A shielded RJ45 coupler has a plastic body 14.5 mm wide and 16 high. This part screens its front and both sides. Datum: the coupler's lower side, middle and front face.

- Opening: 11.9 wide from 5.4 to 12.2 high, 6.3 wide up to 13.7, and 4.06 wide up to 15.
- Earth contact with the plug's metal sheath, 11.68 wide, on both sides, about 3.4 deep. The body has room for springs 3.3 high there, centred 8.8 up.
- A rear shield overlaps the sides from 11.5 deep, within 5.4 of top and bottom, its inner faces 15.0 apart. Current must pass to it.
- Its four tongues, 2 wide at heights 3 and 13.4, spring inward and point rearward, with their tips 24.1 deep. They must hold this part on.
- Its own side walls begin 26 deep.
- The front 11 of the coupler, ahead of the overlaps, passes 15.2 wide windows.
- 576,000 a year.

Since the screen must also be a spring, I use 0.2 mm phosphor bronze, nickel plated. It is a U, 14.9 wide outside, with sides that end at 25.8, just ahead of the rear shield's walls. At this volume a fast progressive die makes it, with bends of 0.4 radius, two thicknesses.

The opening follows the socket with 0.05 of play. Beside it, a finger 2.5 wide at each side is cut from the face and bent into the socket. It stands about 0.23 in the plug's way, and I expect about 1.5 N from it, to be tested. Its tip turns outward again so that the plug slides past.

Four windows, 2.8 high, end 24.25 deep. The rear shield's tongues drop in and catch there with about 0.1 of play.

A tongue 4 long on each side leans out by 4 degrees. It rises 0.28 where the gap to the overlapping shield is 0.05, so it always presses and carries the current across.

The part in FreeCAD (millimetres):

```python
"""Front shield. Covers the face and both sides."""

import math

import FreeCAD as App
import Part
from FreeCAD import Vector

BODY_W, BODY_H, BODY_L = 14.9, 16.4, 32
JACK_W, JACK_H, FLOOR_Z = 11.9, 6.8, 5.4
STEP_W, STEP_Z, KEY_W, KEY_Z = 6.3, 13.7, 4.06, 15
FOIL, FOIL_R, SLIT, RELIEF, FOIL_PLAY = 0.2, 0.4, 0.4, 0.1, 0.05
SKIRT_L = 6
LOCK_W, LOCK_Y, LOCK_Z, LOCK, LOCK_PLAY = 2, 18, 3, (RELIEF, 4.5, 6), 0.15  # hold the front shield on
BOND_Y, BOND = 17, (RELIEF, 4, 4)  # springs that carry earth from shield to shield
FINGER_W, FINGER_Z = 2.5, 8.8  # they press on the plug's sheath 5 behind its nose, with about 1.5 N
FINGER = (0.3, 83, 2.8, 25, 0.6)  # flats and bends from the root, at the side fold
FOIL_FOLD = FOIL + FOIL_R
CEILING_Z = FLOOR_Z + JACK_H
CHEEK = BODY_W / 2 - FOIL_FOLD  # half the flat of a shield's face
KEYWAY = ((JACK_W, CEILING_Z), (STEP_W, STEP_Z), (KEY_W, KEY_Z))
SIDE_L = BODY_L - SKIRT_L - FOIL
LOCK_CATCH = LOCK_Y + RELIEF + LOCK[-1] + LOCK_PLAY


def strip_side(y, radius, steps):
    """Ends of the flats and middles of the bends along one side of a bent strip that starts along x."""
    points = [Vector(0, y, 0), Vector(steps[0], y, 0)]
    heading = 0
    for turn, flat in zip(steps[1::2], steps[2::2]):
        start = points[-1]
        middle = heading + math.radians(turn) / 2
        after = heading + math.radians(turn)
        for angle in (middle, after):
            x = radius * (math.sin(angle) - math.sin(heading))
            y = radius * (math.cos(heading) - math.cos(angle))
            points.append(start + Vector(x, y, 0))
        points.append(points[-1] + Vector(flat * math.cos(after), flat * math.sin(after), 0))
        heading = after
    return points


def bent(width, steps):
    """A bent strip; steps are the flats and bends of its middle line, in turn."""
    outer = strip_side(-FOIL / 2, FOIL_FOLD, steps)
    inner = strip_side(FOIL / 2, FOIL_R, steps)[::-1]
    edges = []
    for side, other in ((outer, inner), (inner, outer)):
        edges.append(Part.LineSegment(side[0], side[1]).toShape())
        for i in range(1, len(side) - 1, 3):
            edges.append(Part.Arc(side[i], side[i + 1], side[i + 2]).toShape())
            edges.append(Part.LineSegment(side[i + 2], side[i + 3]).toShape())
        edges.append(Part.LineSegment(side[-1], other[0]).toShape())
    section = Part.Face(Part.Wire(edges))
    section.translate(Vector(0, 0, -width / 2))
    return section.extrude(Vector(0, 0, width))


def add_springs(shield, roots, width, steps):
    """Tongues of a shield, in their windows. Each starts along its root's x and bends toward its y."""
    tongue = bent(width, steps)
    window_l = tongue.optimalBoundingBox().XMax + SLIT
    window_w = width + 2 * SLIT
    window = Part.makeBox(window_l, 2 * FOIL, window_w, Vector(0, -FOIL, -window_w / 2))
    for placement in roots:
        matrix = placement.toMatrix()
        shield = shield.cut(window.transformed(matrix)).fuse(tongue.transformed(matrix))
    return shield


def root(origin, along, rise):
    return App.Placement(origin, App.Rotation(along, rise, along.cross(rise)))


def add_mouth(shield):
    """A shield's RJ45 opening, with a finger at each side for the plug's sheath."""
    for width, top in KEYWAY:
        opening_w = width + 2 * FOIL_PLAY
        shield = shield.cut(
            Part.makeBox(
                opening_w, FOIL, top - FLOOR_Z + 2 * FOIL_PLAY, Vector(-opening_w / 2, 0, FLOOR_Z - FOIL_PLAY)
            )
        )
    roots = [
        root(Vector(side * CHEEK, FOIL / 2, FINGER_Z), Vector(-side, 0, 0), Vector(0, 1, 0)) for side in (-1, 1)
    ]
    return add_springs(shield, roots, FINGER_W, FINGER)


def folded_box(width, height, y, z, radius):
    """A box as long as the shield's sides, with its upright front edges rounded."""
    box = Part.makeBox(width, SIDE_L, height, Vector(-width / 2, y, z))
    folds = [e for e in box.Edges if e.CenterOfMass.y < y + 1e-6 and abs(e.CenterOfMass.x) > 1e-6]
    return box.makeFillet(radius, folds)


shield = folded_box(BODY_W, BODY_H - 2 * FOIL_FOLD, 0, FOIL_FOLD, FOIL_FOLD)
inside = folded_box(BODY_W - 2 * FOIL, BODY_H, FOIL, 0, FOIL_R)
shield = shield.cut(inside)

# windows for the rear shield's locks
lock_window_w = LOCK_W + 2 * SLIT
for z in (LOCK_Z, BODY_H - LOCK_Z):
    shield = shield.cut(
        Part.makeBox(
            2 * BODY_W, LOCK_CATCH - LOCK_Y, lock_window_w, Vector(-BODY_W, LOCK_Y, z - lock_window_w / 2)
        )
    )
shield = add_mouth(shield)
bond_roots = [
    root(Vector(side * (BODY_W - FOIL) / 2, BOND_Y, LOCK_Z), Vector(0, -1, 0), Vector(side, 0, 0))
    for side in (-1, 1)
]
shield = add_springs(shield, bond_roots, LOCK_W, BOND)

result = shield.removeSplitter()
Part.show(result)
```
